The last gear stage of a small track drive needs a part that gathers the torque of three planet gears, up to 1 N m at 32 rpm, and passes it through a housing wall into the drive wheel. All turn about a fixed 3 mm steel axle. Measured from the wall's gear side, the planets, 5 mm wide with 3.25 mm bores, run from 2.3 to 7.3 mm at 7.6 mm radius, inside a ring gear 23.3 mm across its tips; the wall is 2 mm thick with a 9.6 mm bore, and beyond it the wheel has a square socket from 2.2 to 12 mm deep, which tapers from 6.38 mm at its mouth to 6.17 mm at its floor. Silicone grease, some damp, 60,000 a year.

Strength at the pins decides the material. Each pin takes 1,000 / (3 x 7.6) = 44 N at 2.6 mm from its root, which bends a 3 mm pin to about 43 MPa. That is too much for comfort in plain acetal but fair for glass-filled nylon, and then pins, disc and shaft can be a single injection moulding with nothing to press in.

The disc is 21 mm across and 2 mm thick, clear of the ring's teeth. A 9.4 mm journal passes the wall with 0.1 mm a side. After it comes a square shank, 6.3 mm at its root and 9.7 long, which slides into the wheel without a key or screw; 1 N m twists it to roughly 20 MPa.

The bore runs on the steel axle. Its two cores meet in the middle, so it is narrowest there, at 3.2 mm, and widens to both ends. Pins and shank have chamfered tips to find their way in.

The model, in CadQuery:

```python
"""Carrier. Three pins for the planets, a journal, and a square shank that enters the drive wheel.
The wall's gear side lies at z = 13 (SIDE_Z); the pins point to +z and the shank to -z."""

import math
import cadquery as cq

WALL = 2
FINE = 0.6  # degrees; fine on the shank and in the bore
LEAD_IN = 0.3
AXLE_D = 3
HOOD_Z = 11
SIDE_Z = HOOD_Z + WALL
RUN = 0.25
SQUARE = 6.3
SHANK_END = 1.2
JOURNAL_D = 9.4
CARRIER_D = 21
MODULE = 0.5
SHIFT = 0.2
SUN = 12
PLANET = 18
PLANETS = 3
ORBIT_R = MODULE * ((SUN + PLANET) / 2 + SHIFT)
PLANET_Z = SIDE_Z + 2.3
PLANET_W = 5


def lean(height, draft):
    return abs(height) * math.tan(math.radians(draft))


def turned(points):
    """A solid of revolution about the z axis, from (radius, z) points."""
    return cq.Workplane("XZ").polyline(points).close().revolve(360, (0, 0, 0), (0, 1, 0))


def running_bore(body, z0, z1):
    """A bore that runs on a steel axle; it is cored from both ends, and narrowest in the middle."""
    middle = (z0 + z1) / 2
    r = (AXLE_D + RUN - 0.05) / 2
    r_end = r + lean(middle - z0, FINE)
    body = body.cut(turned([(0, z0), (r_end, z0), (r, middle), (r_end, z1), (0, z1)]))
    r = (AXLE_D + RUN) / 2
    for end in (z0, z1):
        inner = end + math.copysign(LEAD_IN, middle - end)
        body = body.cut(turned([(0, end), (r + LEAD_IN, end), (r, inner), (0, inner)]))
    return body


disc_z = SIDE_Z + 0.15
disc = (
    cq.Workplane("XY", origin=(0, 0, disc_z))
    .circle(CARRIER_D / 2)
    .extrude(PLANET_Z - 0.1 - disc_z)
)
pins = (
    cq.Workplane("XY", origin=(0, 0, PLANET_Z - 0.1))
    .polarArray(ORBIT_R, 90, 360, PLANETS)
    .circle(AXLE_D / 2)
    .extrude(PLANET_W + 0.1)
)
journal = (
    cq.Workplane("XY", origin=(0, 0, disc_z))
    .circle(JOURNAL_D / 2)
    .extrude(HOOD_Z - 0.1 - disc_z)
)
shank = (
    cq.Workplane("XY", origin=(0, 0, HOOD_Z - 0.1))
    .placeSketch(cq.Sketch().rect(SQUARE, SQUARE).vertices().fillet(0.6))
    .extrude(SHANK_END - (HOOD_Z - 0.1), taper=FINE)
    .faces("<Z")
    .edges()
    .chamfer(LEAD_IN)
)

carrier = disc.union(pins).faces(">Z").edges().chamfer(0.3)
carrier = carrier.union(journal).union(shank)
carrier = running_bore(carrier, PLANET_Z - 0.1, SHANK_END)

result = carrier
```
